This is the front edge of a cargo glider's wing: it closes the gap ahead of the spar and gives the air a smooth nose. It takes knocks on the ground and rain at 69 m/s.

The datum is the lower front corner of the spar, whose front face is 40 mm high. The upper skin, 3 mm thick, has the lower corner of its front edge 12.8 mm ahead and 38.7 mm up, and rises aft at 23 degrees. The lower skin, also 3 mm, has the lower corner of its front edge 14 mm ahead and 6.1 mm down, and falls aft at 4 degrees. Both skins are glued to this part and must run flush into it.

The nose may reach 50 mm ahead at most. Between the caps at root and tip there is 3,176 mm. Port and starboard wings should share one part: 200 a year. Weight counts.

One constant section over 3,176 mm suits a moulder, so the edge is run from spruce and sawn to length. Nothing on it is handed, and it fits either wing. Solid wood takes knocks that would dent a thin bent skin.

The nose comes 44 mm ahead of the spar and 16 mm above its lower corner. From that point, tangent arcs lead into the outer face of each skin, so there is no step or kink for the air. Behind them the wood drops by the skins' 3 mm and runs back under them to the spar. That gives each skin a glued seat about 14 mm wide.

A groove in the rear face, 24 mm high and 30 mm deep with a round bottom, takes out 656 mm² of section. This saves about 0.9 kg a wing at 450 kg/m³. In front of it 14 mm of wood remain, and the faces above and below still bear on the spar.

The model, in FreeCAD:

```python
"""Leading edge. x runs aft from the wing's pivot, y up from the underside of the glider's floor, and z along the span from the part's middle.
The spar's lower front corner is at x = -40, y = 666."""

import FreeCAD as App
import Part
from FreeCAD import Vector
from math import cos, radians, sin, tan

glue_gap = 0.1
ply = 6  # thickness of the caps at root and tip
span = 7100
pivot_x = 415
wing_root, wing_tip = -53, span / 2 - pivot_x
leading, leading_z, trailing, trailing_z, incidence = -84, 682, 345, 632, 4
skin_t = 3
skin_front = -54
upper_start, upper_rise = Vector(-52.8, 704.7, 0), 23
spar_w = 80
panel_from, panel_to = wing_root + ply, wing_tip - ply
lower_start = Vector(skin_front, trailing_z + (trailing - skin_front) * tan(radians(incidence)), 0)


def heading(angle):
    return Vector(cos(radians(angle)), sin(radians(angle)), 0)


def on_upper(depth):
    """Front end of the upper skin, at a depth above its underside."""
    return upper_start + heading(upper_rise + 90) * depth


def on_lower(depth):
    """Front end of the lower skin, at a depth above its underside."""
    return lower_start + heading(90 - incidence) * depth


def along_to(x, start, way):
    """Where the line from start along way reaches x."""
    return start + way * ((x - start.x) / way.x)


def tangent_arc(start, way, end):
    """Arc from start, where it runs along way, to end."""
    chord = end - start
    to_end = Vector(chord).normalize()
    to_middle = Vector(way).normalize() + to_end
    middle = start + to_middle * (chord.Length / 2 / to_middle.dot(to_end))
    return Part.Arc(start, middle, end).toShape()


def wing_nose():
    """Two tangent arcs from the foremost point to each skin."""
    nose, arcs = Vector(leading, leading_z, 0), []
    for end, way in ((on_upper(skin_t), heading(upper_rise)), (on_lower(0), heading(-incidence))):
        corner = along_to(leading, end, way)
        sides = [(corner - end).Length, (end - nose).Length, (nose - corner).Length]
        knee = (nose * sides[0] + corner * sides[1] + end * sides[2]) * (1 / sum(sides))
        arcs += [tangent_arc(nose, corner - nose, knee), tangent_arc(end, way * -1, knee)]
    return arcs


def make_leading_edge():
    back = -spar_w / 2 - glue_gap
    upper, lower = on_upper(-glue_gap), on_lower(skin_t + glue_gap)

    # lightening groove
    groove_l, groove_w = 60, 24
    groove_x, groove_y = -spar_w / 2, leading_z + 1
    r = groove_w / 2
    groove_front = groove_x - groove_l / 2
    groove_top = Vector(groove_front + r, groove_y + r, 0)
    groove_bottom = Vector(groove_front + r, groove_y - r, 0)

    above = Part.makePolygon([
        on_upper(skin_t),
        upper,
        along_to(back, upper, heading(upper_rise)),
        Vector(back, groove_y + r, 0),
        groove_top,
    ])
    groove_end = Part.Arc(groove_top, Vector(groove_front, groove_y, 0), groove_bottom).toShape()
    below = Part.makePolygon([
        groove_bottom,
        Vector(back, groove_y - r, 0),
        along_to(back, lower, heading(-incidence)),
        lower,
        on_lower(0),
    ])
    upper_nose, upper_end, lower_nose, lower_end = wing_nose()
    edges = [upper_nose, upper_end, *above.Edges, groove_end, *below.Edges, lower_end, lower_nose]
    profile = Part.Face(Part.Wire(edges))

    length = panel_to - panel_from
    return profile.translated(Vector(0, 0, -length / 2)).extrude(Vector(0, 0, length))


result = make_leading_edge()
Part.show(result)
```
